Design the front half of the piston for an air cylinder of 25 mm bore. It carries the piston seal, a switch magnet and the front bumper.

From the face that the bumper rests on, plus to the rear:
- Rod: stem 7.97 mm; a hexagonal shoulder, 10 across flats, bears at -3.
- Bumper: 22 outside, 12.8 bore, 2 thick, stretchable. It lands on a cover with a pocket 16 wide and 2.5 deep.
- Two-way seal 25x18x2.3, for a groove 2.8 wide.
- Magnet ring 24x15x3, brittle, not to be clamped.
- Rear half of the piston: flat face at +9.2, clamped with 5 kN.
- O-ring 8x1.5, to stop air along the stem.
- Another part guides the piston; this one must not touch the tube.
- Blows: 3 kN on the bumper, 2.5 kN through the rod. 10 bar.

All features are round and open outward or to an end, so the piston is turned from 6061-T6 bar, parted off, and its hub faced in a second chucking.

The 24.2 mm disc stands 0.4 mm off the tube. Its seal groove is 18 mm at the root, inside the bumper's 22, so the blow bends the front flange. That flange is therefore 2.2 mm thick, against 1 mm behind the groove.

In front, a 13 mm hub ends in a 14.4 mm bead that keeps the stretched bumper on. Behind, a 14.8 mm register 3.2 long passes through the magnet. It takes the clamp load and leaves the magnet 0.2 mm free. A 10.4 mm recess in its end squeezes the O-ring by 19%.

The weak spot is the rod's shoulder, which bears on 28 mm²: 7.5 kN from clamp and blow together gives 265 MPa, near yield.

The part in FreeCAD (millimetres):

```python
"""Piston."""

import FreeCAD as App
import Part
from FreeCAD import Vector

EDGE = 0.3  # broken edges
ORING_GROOVE_W = 2
STEM_D = 8
PISTON_D = 24.2
PISTON_L = 6
HUB_D, BEAD_D, BEAD_L, BEAD_LEAD = 13, 14.4, 1, 0.6
PISTON_GROOVE_D, PISTON_GROOVE_W = 18, 2.8
PISTON_FLANGE = 2.2  # ahead of the seal's groove, where the front bumper bears
MAGNET_BORE = 15
MAGNET_L = 3
MAGNET_PLAY = 0.2
STEM_RECESS_D = 10.4  # for the O-ring on the stem
BUMPER_T = 2
HUB_L = BUMPER_T + BEAD_L
MAGNET_SEAT_D, MAGNET_SEAT_L = MAGNET_BORE - MAGNET_PLAY, MAGNET_L + MAGNET_PLAY


def half_section(points):
    """A face in the XZ plane from (diameter, z) points, to be revolved."""
    corners = [Vector(d / 2, 0, z) for d, z in points]
    return Part.Face(Part.makePolygon(corners + corners[:1]))


def revolved(points):
    return half_section(points).revolve(Vector(0, 0, 0), Vector(0, 0, 1), 360)


# From the hub's end on: a bead that keeps the bumper, then the disc from z = 0
disc = revolved([
    (STEM_D + 2 * EDGE, -HUB_L),
    (BEAD_D - 2 * BEAD_LEAD, -HUB_L),
    (BEAD_D, -HUB_L + BEAD_LEAD),
    (BEAD_D, -BUMPER_T),
    (HUB_D, -BUMPER_T),
    (HUB_D, 0),
    (PISTON_D - 2 * EDGE, 0),
    (PISTON_D, EDGE),
    (PISTON_D, PISTON_FLANGE),
    (PISTON_GROOVE_D, PISTON_FLANGE),
    (PISTON_GROOVE_D, PISTON_FLANGE + PISTON_GROOVE_W),
    (PISTON_D, PISTON_FLANGE + PISTON_GROOVE_W),
    (PISTON_D, PISTON_L - EDGE),
    (PISTON_D - 2 * EDGE, PISTON_L),
    (STEM_D, PISTON_L),
    (STEM_D, -HUB_L + EDGE),
])

# The magnet's seat, with the recess in its end
top = PISTON_L + MAGNET_SEAT_L
magnet_seat = revolved([
    (STEM_D, PISTON_L),
    (MAGNET_SEAT_D, PISTON_L),
    (MAGNET_SEAT_D, top),
    (STEM_RECESS_D + 2 * EDGE, top),
    (STEM_RECESS_D, top - EDGE),
    (STEM_RECESS_D, top - ORING_GROOVE_W),
    (STEM_D, top - ORING_GROOVE_W),
])

result = disc.fuse(magnet_seat)
Part.show(result)
```
